- Holds a two-stage gear train between a motor and a wheel housing. Datum: motor axis at the motor's face; y up, z toward the wheel.
- Motor: 90 mm square flange, pilot 83 x 4.5, two M2.5 screws at (±41.5, ±31), same signs.
- Wheel housing: face at z 59; bore 40.4 through a 5 mm wall, around (0, −18); wider behind it.
- Four M8 screws on a 104 mm circle pass through.
- Output bearing 32 x 7 at (0, −18) and countershaft bearing 16 x 5 at (21.34, −2.46), both starting at z 46.5.
- Shaft seal 30 x 7 from z 56.5, fitted from outside.
- Bearing plate, 82.4 across, seated at z 8.5: M3 screws at 75, 195 and 315°, 3 mm dowels at 105 and 165°, on a 74 mm circle.
- Gears sweep to radius 39.9 up to z 16, and 39.3 up to z 36.5.
- Mesh force 4,040 N at worst; grease inside.
- 6,000 a year.

The gears nearly fill the 90 mm square, so this wants thin, accurate walls: a pressure die casting in A380, machined only where something fits.

Behind the pilot bore the room has a radius of 40.9 mm and narrows by 1.3° for the core. That clears both gears by at least 0.8 mm. The flat sides keep 3.4 mm at the pilot bore.

Both bearing seats, the plate's seat and the dowel holes face the motor. They are cut in one set-up, so the shafts stay parallel. The seats stand in bosses with about 3.5 mm of wall, but only 2.4 mm between the two seats; ribs brace the larger one.

The seal's seat opens outward through a nose 39.96 mm in diameter. This has 0.44 mm of play in the wheel housing, so the shaft can set the position.

Five posts along the wall carry the plate's screws and dowels. The corners around the M8 holes are cored from both ends, to avoid thick metal and its pores.

CAD program (build123d, mm):

```python
"""Gear case."""

from functools import cache
from math import atan2, cos, degrees, radians, sin, sqrt, tan
from build123d import *

STOCK = 0.5  # on machined faces
LEAD_IN = 0.5  # chamfer of bores, pilots and shaft ends
PIN_DRAFT = 1.3
PILOT_PLAY = 0.04
FRAME, FRAME_R = 90, 7
BOLT_CIRCLE, BOLT_HOLE = 104, 8.5
BOLT_XY = BOLT_CIRCLE / 2 / sqrt(2)
PILOT_D = 83
OFFSET = 18  # motor axis above the wheel axis
BOLTS = [(x * BOLT_XY, y * BOLT_XY) for x, y in ((1, 1), (-1, 1), (-1, -1), (1, -1))]
KEEPER_X, KEEPER_Y = 41.5, 31
KEEPERS = [(KEEPER_X, KEEPER_Y), (-KEEPER_X, -KEEPER_Y)]  # two M2.5 screws keep motor and gearhead together
BEARINGS = {"608": (8, 22, 7), "6001": (12, 28, 8), "626": (6, 19, 6), "625": (5, 16, 5), "6900": (10, 22, 6), "6804": (20, 32, 7), "3206": (30, 62, 23.8)}
WALL = 3
MODULE_1 = 0.5
HELIX = 15
PINION_1 = 13
GEAR_1 = 70
MODULE_2 = 0.8
PINION_2 = 14
GEAR_2 = 52
CENTRES_1 = MODULE_1 / cos(radians(HELIX)) * (PINION_1 + GEAR_1) / 2
CENTRES_2 = MODULE_2 * (PINION_2 + GEAR_2) / 2
COUNTER_Y = (CENTRES_2**2 - CENTRES_1**2 - OFFSET**2) / (2 * OFFSET)
COUNTER = (sqrt(CENTRES_1**2 - COUNTER_Y**2), COUNTER_Y)
OUTPUT = (0, -OFFSET)
CASE_L, CASE_DRAFT = 59, 0.6
CASE_ROOM_R, CASE_WALL, PLATE_SEAT, CASE_BOSS_Z = 41.1, 3.5, 8.5, 46.5
NOSE_D, NOSE_L, NOSE_HOLE = 40, 5, 26
SEAL_OD = 30
SEAL_FLOOR = 56.5
POST_CIRCLE = 74
POST_R = 3.1
DOWEL_D = 3
PLATE_SCREWS = [(POST_CIRCLE / 2 * cos(radians(a)), POST_CIRCLE / 2 * sin(radians(a))) for a in (75, 195, 315)]
DOWELS = [(POST_CIRCLE / 2 * cos(radians(a)), POST_CIRCLE / 2 * sin(radians(a))) for a in (105, 165)]
UP = (Align.CENTER, Align.CENTER, Align.MIN)


def outline(corners, plane=Plane.XY):
    """A closed outline; a corner's third number rounds it."""
    with BuildSketch(plane) as sketch:
        Polygon(*[c[:2] for c in corners], align=None)
        for c in corners:
            if len(c) > 2:
                fillet(sketch.vertices().sort_by_distance((c[0], c[1], 0))[0], c[2])
    return sketch.sketch


def section(*corners):
    """The half section (radius, z) of a round piece."""
    return outline(corners, Plane.XZ)


def quartered(quarter):
    turned = []
    for _ in range(4):
        turned += quarter
        quarter = [(-c[1], c[0], *c[2:]) for c in quarter]
    return turned


SQUARE = quartered([(FRAME / 2, FRAME / 2, FRAME_R)])


def level(z):
    return Plane.XY.offset(z)


def slope(depth, draft):
    return depth * tan(radians(draft))


def drafted(sketch, amount, angle):
    """The sketch extruded, narrowing on its way by the draft angle."""
    prisms = []
    for face in sketch.faces():
        way = face.normal_at() * (1 if amount > 0 else -1)
        with BuildPart() as prism:
            extrude(face, amount=amount)
            draft([f for f in prism.faces() if abs(f.normal_at().dot(way)) < 0.01], Plane(face.center(), z_dir=way), angle)
        prisms.append(prism.part)
    return prisms


def bore_section(d, mouth, floor, lead_in=LEAD_IN):
    """A bore from its mouth to its floor, with a lead-in."""
    way = 1 if floor > mouth else -1
    return section((0, mouth), (d / 2 + lead_in, mouth), (d / 2, mouth + way * lead_in), (d / 2, floor), (0, floor))


def drilled(d, mouth, depth):
    """A blind hole with the drill's point; a negative depth runs toward -Z."""
    point = 0.3 * d * (1 if depth > 0 else -1)
    return section((0, mouth), (d / 2, mouth), (d / 2, mouth + depth), (0, mouth + depth + point))


COARSE = {2.5: 0.45, 3: 0.5, 4: 0.7, 6: 1, 8: 1.25}


def tap_drill_depth(d, depth):
    return abs(depth) + 2 * COARSE[d]


@cache
def tapped(d, mouth, depth):
    """A blind tapped hole: the thread, and the tap drill beyond it."""
    way, core = (1 if depth > 0 else -1), (d - COARSE[d]) / 2
    end = mouth + way * tap_drill_depth(d, depth)
    with BuildPart() as hole:
        revolve(section((0, mouth), (d / 2, mouth), (d / 2, mouth + depth), (core, mouth + depth), (core, end), (0, end + way * 0.6 * core)), axis=Axis.Z)
    return hole.part


@cache
def round_tool(kind, *sizes):
    """A bore or a drilled hole as a solid, to be set off the axis."""
    with BuildPart() as tool:
        revolve(kind(*sizes), axis=Axis.Z)
    return tool.part


KEEPER_TAP_L, PLATE_TAP_L, DOWEL_DEEP = 6.5, 7.5, 5
CASE_PIN_MEET, POST_DRAFT = CASE_L / 2, 0.8
CORNER_POCKET = [(42, 16.3, 1.3), (42, 27.4, 1.5), (32.2, 30.8, 1.3)]


@cache
def gear_case_casting():
    low, top, floor, seat = -STOCK, CASE_L + STOCK, CASE_L - CASE_WALL, PLATE_SEAT - STOCK
    big, small = BEARINGS["6804"], BEARINGS["625"]
    with BuildPart() as casting:
        add(drafted(outline(SQUARE, level(low)), top - low, CASE_DRAFT))
        revolve(section((0, low), (CASE_ROOM_R, low), (CASE_ROOM_R - slope(floor - low, PIN_DRAFT), floor, 0.8), (0, floor)), axis=Axis.Z, mode=Mode.SUBTRACT)
        with BuildSketch(level(seat), mode=Mode.PRIVATE) as shape:  # posts of the bearing plate
            with Locations(*[Location((x, y), degrees(atan2(y, x))) for x, y in PLATE_SCREWS + DOWELS]):
                with Locations((2, 0)):
                    SlotCenterToCenter(4, 2 * POST_R)
        add(drafted(shape.sketch, floor + 1 - seat, -POST_DRAFT))
        for z, way in ((low, 1), (top, -1)):  # the corners are cored from both ends
            with BuildSketch(level(z), mode=Mode.PRIVATE) as shape:
                with PolarLocations(0, 4):
                    add(outline(CORNER_POCKET))
                    add(outline([(y, x, r) for x, y, r in reversed(CORNER_POCKET)]))
            add(drafted(shape.sketch, way * (top - low - WALL) / 2, 1.8), mode=Mode.SUBTRACT)
        with BuildSketch(level(floor), mode=Mode.PRIVATE) as shape:  # bearing bosses, on the end wall
            with Locations(OUTPUT):
                Circle(big[1] / 2 + 4)
            with Locations(COUNTER):
                Circle(small[1] / 2 + 4)
        add(drafted(shape.sketch, CASE_BOSS_Z - floor, 3.5))
        with BuildSketch(level(floor), mode=Mode.PRIVATE) as shape:  # ribs
            with Locations(OUTPUT):
                with PolarLocations(big[1] / 2 + 20, 3, 90, 80, endpoint=True):
                    Rectangle(40, WALL)
            Circle(CASE_ROOM_R, mode=Mode.INTERSECT)
        add(drafted(shape.sketch, -5, 4))
        with BuildSketch(level(top), mode=Mode.PRIVATE) as shape:
            with Locations(OUTPUT):
                Circle(NOSE_D / 2 + 0.6)
        add(drafted(shape.sketch, NOSE_L, 2))
        with Locations(OUTPUT):
            add(round_tool(section, (0, CASE_BOSS_Z), (big[1] / 2 - 0.3, CASE_BOSS_Z), (big[1] / 2 - 0.7, CASE_BOSS_Z + big[2] - STOCK), (NOSE_HOLE / 2 + 0.35, CASE_BOSS_Z + big[2] - STOCK),
                           (NOSE_HOLE / 2, SEAL_FLOOR + STOCK), (SEAL_OD / 2 - 0.8, SEAL_FLOOR + STOCK), (SEAL_OD / 2 - 0.3, top + NOSE_L), (0, top + NOSE_L)), mode=Mode.SUBTRACT)
        with Locations(COUNTER):
            add(round_tool(section, (0, CASE_BOSS_Z), (small[1] / 2 - 0.3, CASE_BOSS_Z), (small[1] / 2 - 0.7, CASE_BOSS_Z + small[2] - STOCK), (6, CASE_BOSS_Z + small[2] - STOCK),
                           (5.7, floor, 1), (0, floor)), mode=Mode.SUBTRACT)
        with Locations(*BOLTS):  # cored from both ends
            mouth = BOLT_HOLE / 2 - 0.3
            add(round_tool(section, (0, low), (mouth, low), (mouth - slope(CASE_PIN_MEET, 1.7), CASE_PIN_MEET), (mouth, top), (0, top)), mode=Mode.SUBTRACT)
    return casting.part


big, small, r, end = BEARINGS["6804"], BEARINGS["625"], (NOSE_D - PILOT_PLAY) / 2, CASE_L + NOSE_L
with BuildPart() as case:
    add(gear_case_casting())
    split(bisect_by=Plane.XY)
    revolve(bore_section(PILOT_D, 0, PLATE_SEAT), axis=Axis.Z, mode=Mode.SUBTRACT)
    with Locations(OUTPUT):
        add(round_tool(section, (FRAME, CASE_L), (r, CASE_L), (r, end - LEAD_IN), (r - LEAD_IN, end), (0, end), (0, end + 1), (FRAME, end + 1)), mode=Mode.SUBTRACT)
        add(round_tool(bore_section, big[1], CASE_BOSS_Z, CASE_BOSS_Z + big[2]), mode=Mode.SUBTRACT)
        add(round_tool(bore_section, SEAL_OD, end, SEAL_FLOOR), mode=Mode.SUBTRACT)
    with Locations(COUNTER):
        add(round_tool(bore_section, small[1], CASE_BOSS_Z, CASE_BOSS_Z + small[2]), mode=Mode.SUBTRACT)
    with Locations(*BOLTS):
        Cylinder(BOLT_HOLE / 2, CASE_L, align=UP, mode=Mode.SUBTRACT)
    with Locations(*KEEPERS):
        add(tapped(2.5, 0, KEEPER_TAP_L), mode=Mode.SUBTRACT)
    with Locations(*PLATE_SCREWS):
        add(tapped(3, PLATE_SEAT, PLATE_TAP_L), mode=Mode.SUBTRACT)
    with Locations(*DOWELS):
        add(round_tool(drilled, DOWEL_D, PLATE_SEAT, DOWEL_DEEP + 1), mode=Mode.SUBTRACT)

result = case.part
```
